Inside a robot's forearm, a 20 mm shaft 1427 mm long brings torque to the wrist. It has to be made in two lengths. This is the front one.

- Datum: the rear end, which is joined end to end to the other 20 mm length.
- It runs inside a tube of 25 mm bore as far as 633. A loose plastic bush on the other length, 40 to 60 behind the datum, steadies the shaft in that tube.
- A ball bearing, 20 × 42 × 12, sits from 636 to 648 and locates the shaft lengthwise.
- A bevel gear follows, behind a 0.5 mm shim, and ends at 667. Its bore has a 20 mm involute spline, module 1, and is plain for its first 2 mm.
- Bearing and gear must come off for shimming.
- Nothing may reach past 675.
- Torque 92 Nm at peak, at up to 1750 rpm. 500 a year.

The bore of the surrounding tube and the bearing both call for a plain 20 mm bar. I turn it from 42CrMo4, friction-weld it to the other length, and grind the two together so that they run true. Held only near its ends, the shaft would whirl near 1300 rpm, below its top speed. The bush on the other length halves the free span to 690 mm, which lifts that to about 5000 rpm.

The ground seat goes from the weld to 650. It carries the bearing and, past the shim, also centres the gear on 1.5 mm of its plain bore. Past it the diameter drops by 0.2 mm, so that the gear slides on.

The spline has 18 teeth and is hobbed from the tip. A 10 mm undercut behind it lets the hob run out. At 15.4 mm this is the thinnest section: 92 Nm gives it 16 × 92000 / (π × 15.4³) = 128 MPa in shear, which tempered 42CrMo4 carries.

Two snap-ring grooves do the locating. One ring lies behind the bearing, the other in front of the gear, and bearing, shim and gear sit between them. With the front ring out, the gear slides off and the bearing can be drawn. The tip ends at 670.5.

The model, in CadQuery:

```python
"""Turn spindle, along z. Its rear end, the brief's datum, is at z = 560."""

import math
import cadquery as cq

FOREARM_LONG = 1250
SLIP = 0.02
LEAD_IN = 0.8
SHAFTS = {4: (50, 41), 5: (35, 25), 6: (20, 0)}  # outside and bore
SPLINE_MODULE, RELIEF = 1, 0.2  # involute splines; a shaft is so much under size beside its seats
RUN_OUT, HUB_PILOT = 10, 2  # the undercut in which a spline's hob runs out; how far a hub, with its shim, also sits on the seat behind it
SNAP_RINGS = {20: (19.2, 1.2, 1.75), 25: (24.2, 1.2, 1.75), 35: (34, 1.5, 2.3), 50: (49, 1.5, 2.3), 42: (43.2, 1.5, -2.3), 47: (48.2, 1.5, -2.3)}  # SW and SB: groove, thickness, width
STEADY_AT = 500
SMALL_MITRE = (3, 20, 14, 42)
SMALL_MITRE_FRONT = 23
SMALL_BEARING = (20, 42, 12)


def ring_groove(d, at):
    """Diameter, from and to of the groove for the snap ring that lies on z = at."""
    groove_d, thick, _ = SNAP_RINGS[d]
    return groove_d, at - SLIP, at + thick + SLIP


PRESSURE_ANGLE = 20


def gap_angle(module, teeth, r, backlash):
    """From a gap's middle to its involute flank, at a radius."""
    pitch_r = module * teeth / 2

    def involute(radius):
        a = math.acos(min(pitch_r * math.cos(math.radians(PRESSURE_ANGLE)) / radius, 1))
        return math.tan(a) - a

    return (math.pi * module / 2 + backlash) / (2 * pitch_r) - involute(pitch_r) + involute(r)


def flank(module, teeth, backlash, past=0.3):
    """Points (x, y) along a flank from root to tip; the gap's middle is on x."""
    pitch_r = module * teeth / 2
    base, root, tip = pitch_r * math.cos(math.radians(PRESSURE_ANGLE)), pitch_r - 1.25 * module, pitch_r + module + past
    radii = [root, base, (base + tip) / 2, tip]
    angles = [gap_angle(module, teeth, r, backlash) for r in radii]
    return [(r * math.cos(a), r * math.sin(a)) for r, a in zip(radii, angles)]


def tooth_gap(module, teeth, start, end, backlash):
    """A tooth gap between a flank and its mirror image in y."""
    points = flank(module, teeth, backlash)
    other = [(x, -y) for x, y in points]
    return (
        cq.Workplane("XY", origin=(0, 0, start))
        .moveTo(*points[0])
        .lineTo(*points[1])
        .threePointArc(points[2], points[3])
        .lineTo(*other[3])
        .threePointArc(other[2], other[1])
        .lineTo(*other[0])
        .close()
        .extrude(end - start)
    )


def spline_teeth(d):
    return round(d / SPLINE_MODULE) - 2


def sleeve(d, bore_d, start, end):
    return cq.Workplane("XY", origin=(0, 0, start)).circle(d / 2).circle(bore_d / 2).extrude(end - start)


SHAFT_TIP = 3.5  # past the face that its last snap ring holds
SMALL_MITRE_SPAN = (FOREARM_LONG - SMALL_MITRE[3], FOREARM_LONG - SMALL_MITRE_FRONT)
MITRE_BEARING_AT = SMALL_MITRE_SPAN[0] - SMALL_BEARING[2]
HUB_LESS = HUB_PILOT + RUN_OUT - SHAFT_TIP  # a tip's spline is so much shorter than its hub
SMALL_SPLINE = SMALL_MITRE[3] - SMALL_MITRE_FRONT - HUB_LESS
TURN_WELD = STEADY_AT + 60

d = SHAFTS[6][0]
tip = SMALL_MITRE_SPAN[1] + SHAFT_TIP
seat_end = SMALL_MITRE_SPAN[0] + HUB_PILOT
spline_start = tip - SMALL_SPLINE
seat_r, spline_r = d / 2, (d - RELIEF) / 2

# The ground seat and the splined tip, with a lead-in at each end
piece = (
    cq.Workplane("XZ")
    .polyline([
        (0, TURN_WELD),
        (seat_r - LEAD_IN, TURN_WELD),
        (seat_r, TURN_WELD + LEAD_IN),
        (seat_r, seat_end),
        (spline_r, seat_end),
        (spline_r, tip - LEAD_IN),
        (spline_r - LEAD_IN, tip),
        (0, tip),
    ])
    .close()
    .revolve(360, (0, 0, 0), (0, 1, 0))
)

# Snap ring grooves and the spline's undercut
grooves = [ring_groove(d, MITRE_BEARING_AT - SNAP_RINGS[d][1]), ring_groove(d, SMALL_MITRE_SPAN[1])]
undercut = (d - 4.6 * SPLINE_MODULE, spline_start - RUN_OUT, spline_start)
for groove_size in [*grooves, undercut]:
    piece = piece.cut(sleeve(d + 2, *groove_size))

# Spline
teeth = spline_teeth(d)
gap = tooth_gap(SPLINE_MODULE, teeth, spline_start, tip, SLIP)
for k in range(teeth):
    piece = piece.cut(gap.rotate((0, 0, 0), (0, 0, 1), 360 * (k + 0.5) / teeth))

result = piece
```
